A robot arm that carries 4 kg needs the link between its shoulder and elbow axes, 20 a year. Take the shoulder axis as z, with x toward the elbow axis, which is parallel at x = 280. The shoulder gear drives the link at z = -21 through a 76 mm output with twelve M4 threads on 57 mm, and peaks at 137 N m; the shoulder's motor housing, 110 mm wide, fills the space up to z = 46.5, from 58 mm below the axis downward, and the link swings up to 115 degrees to either side of upright. The elbow gear (74 mm body, 95 mm flange, twelve M3 on 84 mm) seats at z = 65 with its output facing -z. Its motor, 60 mm square and 90 long with a 10 mm plug toward the shoulder, hangs from z = 84 at x = 130, held by four M5 screws on 48 x 74 mm; cables pass through both gears and run above z = 84 under covers. Into that face go the covers' six M3 screws, at (-46, 0), (62, ±44), (200, ±44) and (326, 0), and a cable guide's two M4, at (41.5, 12.6) and (233, 12.6).

The link has to step over the shoulder's motor housing, so its body lies between z = 48 and 84 and a round barrel reaches down to the shoulder gear. The barrel's radius of 44 mm clears the housing. Milled from solid, this shape would start as a 13 kg block, so I sand-cast it in A356 with the cover face up and mill only the joint seats and faces.

The body is a channel about 100 mm wide, open toward the covers, with pockets that leave a 5 mm floor. The shoulder's peak torque stresses it to only about 4 MPa, so castable walls set the section.

A pod hangs below for the elbow motor, with at least 2 mm of air round it. It reaches down beside the shoulder's motor housing, but begins 81 mm from the axis, so even at 115 degrees it passes the housing with over 5 mm to spare. The barrel's floor is 10 mm thick where the shoulder gear's screws clamp it. Two dimples mark the zero positions of both axes.

CAD program (CadQuery, mm):

```python
"""Upper arm."""

import math
import cadquery as cq

CLEAR = {2.5: 2.9, 3: 3.4, 4: 4.5, 5: 5.5, 6: 6.6, 8: 9, 10: 11}  # ISO 273, medium
UPPER_ARM = 280
J3_BELT = 150  # distance of the belt's pulleys
REDUCERS = {  # hollow strain wave units with a crossed roller bearing; z = 0 is the seat of the flange
    25: dict(out_z=21, out=76, out_circle=57, out_count=12, out_screw=4, bore=29),
    20: dict(flange=95, circle=84, count=12, screw=3, body=74),
}
PILOT = 2
MOTOR_PLATE_SCREWS = (48, 74)
MARK_D, MARK_DEPTH = 1.8, 1.5  # a dimple on both links of each axis: at zero they stand in line, and the encoder's turn count is set
LOOM = 14.2
CLIP_EAR = 5.5
CLIP_REACH = LOOM / 2 + CLIP_EAR
CHEEK_R = 64
J2_SEAT = -42
UPPER_Z = (48, 84)
J3_SEAT = 65
BARREL_R = 44
BARREL_FLOOR = 10
UPPER_ROWS = [(-57, -57, 57, 20, 130, 4, 80), (40, -54, 54, 20, 130, 4, 80), (140, -51, 51, 20, 130, 4, 80), (240, -54, 54, 20, 130, 4, 80), (337, -57, 57, 20, 130, 4, 80)]
POD_X, POD_HALF, POD_Z = (81, 166), 36, -13
UPPER_POCKETS = ((46, 76), (172, 224))
UPPER_LEGS = [(x, CLIP_REACH) for x in (41.5, 233)]
UPPER_SCREWS = [(-46, 0), (62, 44), (62, -44), (200, 44), (200, -44), (326, 0)]


def cross_section(x, y0, y1, z0, z1, n, mid, slope):
    """The outline across x. n: 2 an ellipse, 3 full, 6 nearly square. Both halves lean in by slope, the draft."""
    y, half, edges = (y0 + y1) / 2, (y1 - y0) / 2, []
    for high in (z1 - mid, z0 - mid):
        lean = min(slope * abs(high), 0.6 * half)
        turns = [k * math.pi / 400 for k in range(401)]
        rise = [abs(math.sin(t)) ** (2 / n) if 0 < k < 400 else 0 for k, t in enumerate(turns)]
        fine = [cq.Vector(x, y + (half - lean * r) * math.copysign(abs(math.cos(t)) ** (2 / n), math.cos(t)), mid + high * r) for t, r in zip(turns, rise)]
        run = [0]
        for a, b in zip(fine, fine[1:]):
            run.append(run[-1] + (b - a).Length)
        points = [fine[0]]
        for k in range(1, 12):
            s = run[-1] * k / 12
            i = sum(length <= s for length in run) - 1
            points.append(fine[i] + (fine[i + 1] - fine[i]) * ((s - run[i]) / (run[i + 1] - run[i])))
        points.append(fine[-1])
        ways = [cq.Vector(0, -lean, way * high).normalized() * (run[-1] / 12) for way in (1, -1)]
        edges.append(cq.Edge.makeSpline(points, tangents=ways, parameters=list(range(13)), scale=False))
    return cq.Wire.assembleEdges(edges)


def closing(row, depth):
    """Rows that close an end over depth, as a barrel about z."""
    x, y0, y1, z0, z1, n, mid = row
    y, out = (y0 + y1) / 2, []
    for f in (0.12, 0.2, 0.3, 0.4, 0.5, 0.6, 0.7, 0.8, 0.87, 0.93, 0.97, 0.99, 1):
        fz = 1 - (1 - f) ** 4 * 1.3
        out.append((x + depth * (1 - math.sqrt(1 - f * f)), y + (y0 - y) * f, y + (y1 - y) * f, mid + (z0 - mid) * fz, mid + (z1 - mid) * fz, n, mid))
    return out


def evened(rows):
    """Rows at even steps, on curves that pass through the given ones and never overshoot them."""
    steps = [math.hypot(b[0] - a[0], max(abs(v - u) for u, v in zip(a[1:5], b[1:5]))) for a, b in zip(rows, rows[1:])]
    rates = [[(v - u) / h for u, v in zip(a, b)] for a, b, h in zip(rows, rows[1:], steps)]
    slopes = [rates[0], *([2 * p * q / (p + q) if p * q > 0 else 0 for p, q in zip(a, b)] for a, b in zip(rates, rates[1:])), rates[-1]]
    out, count = [], min(max(round(sum(steps) / 15), 20), 40)
    for i in range(count):
        s, k = i * sum(steps) / (count - 1), 0
        while k < len(steps) - 1 and s > steps[k]:
            s, k = s - steps[k], k + 1
        t, h = s / steps[k], steps[k]
        out.append([(1 + 2 * t) * (1 - t) ** 2 * a + t * (1 - t) ** 2 * h * p + t * t * (3 - 2 * t) * b + t * t * (t - 1) * h * q for a, b, p, q in zip(rows[k], rows[k + 1], slopes[k], slopes[k + 1])])
    return out


def upper_loft():
    """A smooth solid along x through the rows, closed at both ends."""
    rows = evened(closing(UPPER_ROWS[0], 57) + UPPER_ROWS[1:-1] + closing(UPPER_ROWS[-1], -57)[::-1])
    near = [(rows[max(k - 1, 0)], rows[min(k + 1, len(rows) - 1)]) for k in range(len(rows))]
    steep = [min(math.hypot(1, max(abs(b[1] - a[1]), abs(b[2] - a[2])) / (b[0] - a[0])), 4) for a, b in near]
    return cq.Solid.makeLoft([cross_section(*r, math.tan(math.radians(1.5)) * s) for r, s in zip(rows, steep)])


def pegs(points, z, d, length):
    return cq.Workplane("XY", origin=(0, 0, z)).pushPoints(points).circle(d / 2).extrude(length)


def pocket(xs, half, floor, top):
    return (
        cq.Workplane("XY", origin=(sum(xs) / 2, 0, floor))
        .rect(xs[1] - xs[0], 2 * half)
        .extrude(top - floor)
        .edges("|Z")
        .fillet(8)
        .faces("<Z")
        .edges()
        .fillet(3)
    )


def zero_mark(link, start, way):
    """Cuts a dimple where a line from start meets the link."""
    start, way = cq.Vector(*start), cq.Vector(*way)
    inside = cq.Edge.makeLine(start, start + way * 100).intersect(link.val())
    hit = min((v.Center() for v in inside.Vertices()), key=lambda p: (p - start).Length)
    return link.cut(cq.Workplane(obj=cq.Solid.makeCylinder(MARK_D / 2, MARK_DEPTH + 1, hit - way, way)))


(low, high), face = UPPER_Z, J2_SEAT + REDUCERS[25]["out_z"]
top = high + 20

pod = (
    cq.Workplane("XY", origin=(sum(POD_X) / 2, 0, POD_Z))
    .placeSketch(cq.Sketch().rect(POD_X[1] - POD_X[0], 2 * POD_HALF).vertices().fillet(12))
    .extrude(low - POD_Z + 5, taper=-1.5)
    .faces("<Z")
    .edges()
    .fillet(7)
)

barrel_profile = (
    cq.Sketch()
    .polygon([(0, face - PILOT), (BARREL_R, face - PILOT), (BARREL_R + 2, low - 8), (BARREL_R + 7, low + 2), (0, low + 2), (0, face - PILOT)])
    .vertices(cq.NearestToPointSelector((BARREL_R + 2, low - 8, 0)))
    .fillet(20)
)
barrel = cq.Workplane("XZ").placeSketch(barrel_profile).revolve(360, (0, 0, 0), (0, 1, 0))

# casting
arm = (
    cq.Workplane(obj=upper_loft())
    .intersect(cq.Workplane("XY", origin=(0, 0, low)).box(1000, 1000, high - low, centered=(True, True, False)))
    .union(barrel)
    .union(pod)
    .cut(pocket((POD_X[0] + 5, POD_X[1] - 4), POD_HALF - 4, POD_Z + 5, top))
)
for xs in UPPER_POCKETS:
    arm = arm.cut(pocket(xs, 38, low + 5, top))
arm = arm.cut(pegs([(0, 0)], face + BARREL_FLOOR, 2 * BARREL_R - 10, top - face - BARREL_FLOOR))

# output of the J2 reducer: bore for the cables, recess that centres the link, screws
r = REDUCERS[25]
arm = (
    arm.cut(pegs([(0, 0)], face, r["bore"] - 1, BARREL_FLOOR))
    .cut(pegs([(0, 0)], face - PILOT, r["out"] + 0.04, PILOT))
    .cut(
        cq.Workplane("XY", origin=(0, 0, face))
        .polarArray(r["out_circle"] / 2, 180 / r["out_count"], 360, r["out_count"])
        .circle(CLEAR[r["out_screw"]] / 2)
        .extrude(BARREL_FLOOR)
    )
)

# seat of the J3 reducer: room for the flange, bore with its lead-in, threads
r = REDUCERS[20]
arm = (
    arm.cut(pegs([(UPPER_ARM, 0)], low, r["flange"] + 3, J3_SEAT - low))
    .cut(pegs([(UPPER_ARM, 0)], J3_SEAT, r["body"], high - J3_SEAT))
    .cut(cq.Workplane(obj=cq.Solid.makeCone((r["body"] + 1) / 2, r["body"] / 2, 0.5, cq.Vector(UPPER_ARM, 0, J3_SEAT), cq.Vector(0, 0, 1))))
    .cut(
        cq.Workplane("XY", origin=(UPPER_ARM, 0, J3_SEAT))
        .polarArray(r["circle"] / 2, 180 / r["count"], 360, r["count"])
        .circle(r["screw"] / 2)
        .extrude(min(high - J3_SEAT, 3 * r["screw"] + 2))
    )
)

# threads in the top
arm = (
    arm.cut(
        cq.Workplane("XY", origin=(UPPER_ARM - J3_BELT, 0, high))
        .rarray(*MOTOR_PLATE_SCREWS, 2, 2)
        .circle(5 / 2)
        .extrude(-15)
    )
    .cut(pegs(UPPER_SCREWS, high, 3, -11))
    .cut(pegs(UPPER_LEGS, high, 4, -11))
)

arm = zero_mark(arm, (0, -CHEEK_R, face + 4), (0, 1, 0))
arm = zero_mark(arm, (UPPER_ARM + 70, 0, low + 5), (-1, 0, 0))

result = arm
```
